Eight pistons of a pipette hang from this bar and must move exactly together over 21 mm. Take its underside and the line of the pistons as datum. The pistons stand at 9 mm pitch, each with a knob 5.4 mm across and 1.95 high, chamfered 0.4, on a neck 3.3 mm across. Each drags 0.2 N. A flat spring clip above the knobs presses them down and needs two openings to latch in, at ±18 mm.

A pushrod on the centre line ends in a foot 4.2 mm across and 1.6 thick, under a 2 mm neck, and pushes with up to 20 N. Round the neck lies the joint ring, an O-ring of 1.2 mm cord, squeezed to about 0.9 mm between the bar's top and the pushrod's shoulder. A brass bearing, 4.53 mm outside and 18 long, is pressed in 7.1 mm behind the line and runs on a fixed shaft. Moving legs leave ±36.2 mm to the sides, and walls leave 6.5 mm in front and 12 behind. Away from the middle there is 6.1 mm of height. The bar is fitted once in each of 10,000 pipettes a year.

A channel open to the front suits this job: the knobs slide in sideways through slots 3.5 mm wide in its floor, and the clip follows above them. Roof, floor and back wall are 1.3 mm thick, and the whole is 71.4 mm long and 5.8 high, inside the legs and the headroom. The inside corners at the back and the ends are rounded to R0.65, and the outermost knobs' chamfers leave room for that.

The pushrod's T-slot stands 3 mm above the roof on the pistons' own line. Push and drag therefore share one plane, and the bearing behind is hardly loaded by their offset.

The bearing's seat is bored 4.5 mm in a boss 7 mm across, so the knurled brass is held by 0.03 mm of press with 1.2 mm of wall around it. Two openings in the roof take the clip's latches. I mould it in PEI, which is stiff unfilled and creeps little round the pressed bearing. One core forms channel and slots, and a slide from above forms the seat and the two openings in the roof.

The model, in CadQuery:

```python
"""Pushbar."""

import math
import cadquery as cq


def span(middle, width):
    return middle - width / 2, middle + width / 2


SIDES = (-1, 1)
PITCH, CHANNELS = 9, 8
ROW = [PITCH * (k - (CHANNELS - 1) / 2) for k in range(CHANNELS)]
PUSHBAR_HALF, PUSHBAR_Y, PUSHBAR_H, PUSHBAR_WALL, SOCKET_H = 35.7, (-5.3, 3.6), 5.8, 1.3, 3
KNOB_NECK_D = 3.3
FINGER_W = 3
LATCH_X = 18
ROOF_SLOTS = [(span(s * LATCH_X, FINGER_W + 0.5), (PUSHBAR_Y[0] + 1, PUSHBAR_Y[0] + 3.2)) for s in SIDES]
GUIDE_Y = 7.1
BEARING_D = 4.5
PUSHROD_D = 4.2
PUSHROD_NECK_D = 2


def block(x, y, z):
    return cq.Workplane("XY", origin=(x[0], y[0], z[0])).box(
        x[1] - x[0], y[1] - y[0], z[1] - z[0], centered=False
    )


def rib(x, z, tip, root, draft=0.6):
    """A rib or pocket along y, x by z at its tip and wider toward its root."""
    grow = abs(root - tip) * math.tan(math.radians(draft))
    width, height = x[1] - x[0], z[1] - z[0]
    return (
        cq.Workplane("XZ", origin=(sum(x) / 2, tip, sum(z) / 2))
        .rect(width, height)
        .workplane(offset=tip - root)
        .rect(width + 2 * grow, height + 2 * grow)
        .loft(ruled=True)
    )


(front, back), wall, top = PUSHBAR_Y, PUSHBAR_WALL, PUSHBAR_H + SOCKET_H

channel = (
    rib(span(0, 2 * (PUSHBAR_HALF - wall) - 0.2), (wall + 0.03, PUSHBAR_H - wall - 0.03), back, front - 1)
    .edges("not <Y")
    .fillet(wall / 2)
)

back_wall = (
    block(span(0, 2 * PUSHBAR_HALF - 0.2), (back, back + wall), (0.07, PUSHBAR_H - 0.07))
    .edges("|X and >Y")
    .fillet(wall - 0.1)
)
socket = (
    rib(span(0, 7), (PUSHBAR_H - 1, top - 0.07), -2.8, back)
    .edges("<Y")
    .edges(">Z")
    .chamfer(0.5)  # leads the joint ring in
)
guide = (
    cq.Workplane("XY", origin=(0, 0, 0.1))
    .moveTo(3.55, back)
    .lineTo(3.5, GUIDE_Y)
    .threePointArc((0, GUIDE_Y + 3.5), (-3.5, GUIDE_Y))
    .lineTo(-3.55, back)
    .close()
    .extrude(top - 0.2)
)
bearing = cq.Workplane("XY").center(0, GUIDE_Y).circle(BEARING_D / 2).extrude(top)

bar = (
    rib(span(0, 2 * PUSHBAR_HALF - 0.2), (0.07, PUSHBAR_H - 0.07), front, back)
    .union(back_wall)
    .union(socket)
    .union(guide)
    .cut(channel)
    .cut(bearing)
    .cut(rib(span(0, PUSHROD_D + 0.2), (PUSHBAR_H + 0.05, top - wall), PUSHROD_D / 2 + 0.1, front - 1))
    .cut(rib(span(0, PUSHROD_NECK_D + 0.2), (top - 2, top + 1), PUSHROD_NECK_D / 2 + 0.1, front - 1))
)
for x in ROW:
    bar = bar.cut(rib(span(x, KNOB_NECK_D + 0.2), (-1, 2), KNOB_NECK_D / 2 + 0.1, front - 1))
for x, y in ROOF_SLOTS:
    bar = bar.cut(block(x, y, (PUSHBAR_H - 2, top)))

result = bar
```
